Close a small electronics box on a robot hand, with no screws, so that a service person can open it with a thin blade.

Take the box's open edge as datum, depths going inward. It is 28 mm square outside with 3 mm corners and 1.5 mm walls. The upper and lower walls have a groove in their inner face, 8.2 mm long and 0.5 mm deep, whose catching edge lies 1 mm down.

Inside, two screw heads 5.5 mm across sit 8 mm above and below the middle, their tops 2.4 mm down. Two connectors pass through open notches in the side walls, up to 0.6 mm from the edge: seen from the open side, the right notch is 6.7 mm wide, 7.5 mm below centre, the left one 8.7 mm wide and central. Don't press on either connector. The lid may stand 3 mm proud. 100 a year, wiped with a damp cloth.

I print it in resin, since 100 a year won't pay for a mould and the catches are only tenths of a millimetre high.

The cover is a 1.5 mm plate that matches the box's outline, with a 0.8 mm bevel round its outer edge. A rim 1.2 mm thick and 2.8 mm deep drops inside the walls with 0.2 mm play and centres it. The rim's inner faces are 11.1 mm from the middle, while the screw heads reach 10.75 mm, so they just clear. Where the connectors pass, the rim is cut away and only the plate covers them.

An 8 mm long ridge on the upper and the lower side snaps into the grooves. It overlaps the wall by 0.4 mm. Its long slope eases the lid in. Its back holds the lid, and slopes at 45 degrees, from the crest 1.6 mm below the edge to the rim's face 1 mm below it, which leaves 0.2 mm of room under the groove's edge. With a square back, a blade in the joint couldn't free the lid: the plate and the rim keep the blade from the wall's inner face, and lifting the plate would only pull the back against the groove's edge. On the slope, a blade that levers the plate up by 0.6 mm bows the wall outward by the 0.4 mm of overlap, and the ridge is out.

The part in build123d (millimetres):

```python
"""Board lid, in the housing's frame: z = 0 is the box's back, its open edge lies at z = BOX_H, and y points up."""

from build123d import *

BOX = 28
BOX_H = 15
BOX_WALL = 1.5
BOX_R = 3
LID_T = 1.5
LID_EDGE, LID_PLAY, LID_RIM_T, LID_RIM_H, WINDOW_PLAY = 0.8, 0.2, 1.2, 2.8, 0.4
CATCH, CATCH_L, CATCH_Z = 0.4, 8, BOX_H - 1.2  # the lid snaps into the upper and the lower wall; CATCH_Z: where the catch's back crosses the wall's inner face
NOTCH_R = 1.2  # round floor of the sockets' notches, where the walls flex as the lid snaps on
BOARD_T = 1.6
BOARD_Z = 8
SOCKET_L = 7.6
SOCKET_MOUTH = BOX / 2 + 1  # both mouths stand out of the free sides, so that two fingers pinch a plug's head
SENSOR_SOCKET = (SOCKET_MOUTH, -7.5, 90)  # middle of the mouth, and the turn that faces it outward
SIGNAL_SOCKET = (-SOCKET_MOUTH, 0, -90)


def socket_place(x, y, turn):
    """In the housing's frame: origin on the board under the socket's mouth, -y out of the mouth."""
    return Pos(x, y, BOARD_Z + BOARD_T) * Rot(0, 0, turn)


def socket_width(pins):
    return 2 * pins + 1.9


def socket_notches():
    """Cuts down to the board, open toward the lid, through which the sockets stand out"""
    for socket, pins in ((SENSOR_SOCKET, 2), (SIGNAL_SOCKET, 3)):
        with BuildSketch(Plane(socket_place(*socket) * Pos(0, 0, -NOTCH_R) * Rot(90, 0, 0))) as notch:
            Rectangle(socket_width(pins) + 2 * WINDOW_PLAY, BOX_H - BOARD_Z - BOARD_T + NOTCH_R, align=(Align.CENTER, Align.MIN))
            fillet(notch.vertices().group_by(Axis.Y)[0], NOTCH_R)
        extrude(notch.sketch, -SOCKET_L, mode=Mode.SUBTRACT)


def lid_catches():
    """A ridge along the upper and the lower wall, with a long lead-in and a back at 45 degrees, which bows the wall outward as a blade levers the lid up"""
    rim, crest = BOX / 2 - BOX_WALL - LID_PLAY, BOX / 2 - BOX_WALL + CATCH
    corners = [(rim, BOX_H - LID_RIM_H), (crest, CATCH_Z - CATCH), (rim, CATCH_Z + LID_PLAY)]
    with BuildSketch(Plane.YZ) as ridges:
        Polygon(*corners, align=None)
        mirror(about=Plane.YZ)
    return extrude(ridges.sketch, CATCH_L / 2, both=True)


inside = BOX - 2 * (BOX_WALL + LID_PLAY)
with BuildPart() as lid:
    with BuildSketch(Plane.XY.offset(BOX_H)):
        RectangleRounded(BOX, BOX, BOX_R)
    extrude(amount=LID_T)
    chamfer(lid.edges().group_by(Axis.Z)[-1], LID_EDGE)
    with BuildSketch(Plane.XY.offset(BOX_H)):  # rim that centres it
        RectangleRounded(inside, inside, BOX_R - BOX_WALL)
        RectangleRounded(inside - 2 * LID_RIM_T, inside - 2 * LID_RIM_T, 0.5, mode=Mode.SUBTRACT)
    extrude(amount=-LID_RIM_H)
    socket_notches()
    lid_catches()

result = lid.part
```
